To stroke a grinder's table by hand, a 34-tooth pinion of module 1.5 and 20 degrees, with a 15 mm face, drives teeth fixed under the table. Its axis lies 39 mm below the table's flat underside. Over the full stroke the pinion meets the table from 41 mm on one side of its middle to 229 mm on the other; the table is 550 long. A hand pull of 50 N on the 48 mm knob puts about 47 N on the teeth. The underside can take M4 threads 12 deep. Beside the teeth, a stop block lies 15.5 mm from the middle of the pinion's face. Dry abrasive dust is about. One machine needs one, and 300 machines are built a year.

A pitch radius of 25.5 puts the pitch line 13.5 below the table, and one module more to the tooth tips makes the rack 15 high. That is a stock square, so it is sawn from 15 mm bright C45 bar and cut on the gear machine.

It is 530 long, 10 short of the table at each end. The stroke needs only one side in full, but an even length with evenly spaced holes lets it go on either way round.

Five M4 screws enter through the teeth, 25 pitches apart. Each counterbore is 8 mm deep, so the heads lie 0.6 below the tooth roots and the pinion passes over them. The bores leave 3.5 mm of tooth at each edge. Those 7 mm carry 47 N at roughly 10 MPa, so the teeth stay unhardened.

The part in CadQuery (millimetres):

```python
"""Rack. It hangs from z = 0, teeth down."""

from math import pi, radians, tan
import cadquery as cq

CLEARANCE = {2.5: 2.9, 3: 3.4, 4: 4.5, 5: 5.5, 6: 6.6, 8: 9, 10: 11, 12: 13}
COUNTERBORE = {4: 8, 5: 9.5, 6: 11, 8: 14}
TABLE_Y = 53
MODULE = 1.5
PRESSURE_ANGLE = 20
RACK_SIDE = 15
RACK_L = 530
RACK_GRIP = 7
RACK_HOLES = [25 * pi * MODULE * (k - 2) for k in range(5)]  # at each 25th tooth
TRAVERSE_Y = 88

pitch, slope, line = pi * MODULE, tan(radians(PRESSURE_ANGLE)), MODULE - RACK_SIDE
first = (TRAVERSE_Y - TABLE_Y + RACK_L / 2) % pitch - RACK_L / 2 - pitch
gap = [(side * (pitch / 4 - rise * slope), line + rise) for side, rise in ((-1, -MODULE), (-1, 1.25 * MODULE), (1, 1.25 * MODULE), (1, -MODULE))]
teeth = [(first + k * pitch + u, v) for k in range(int(RACK_L / pitch) + 3) for u, v in gap]

blank = cq.Workplane("XY").box(RACK_SIDE, RACK_L, RACK_SIDE).translate((0, 0, -RACK_SIDE / 2))
underside = cq.Plane(origin=(0, 0, -RACK_SIDE), xDir=(1, 0, 0), normal=(0, 0, -1))

rack = (
    cq.Workplane("YZ")
    .polyline(teeth + [(teeth[-1][0], 0), (teeth[0][0], 0)])
    .close()
    .extrude(RACK_SIDE / 2, both=True)
    .intersect(blank)
    .copyWorkplane(cq.Workplane(underside))
    .pushPoints([(0, -y) for y in RACK_HOLES])
    .cboreHole(CLEARANCE[4], COUNTERBORE[4], RACK_SIDE - RACK_GRIP)
)

result = rack
```
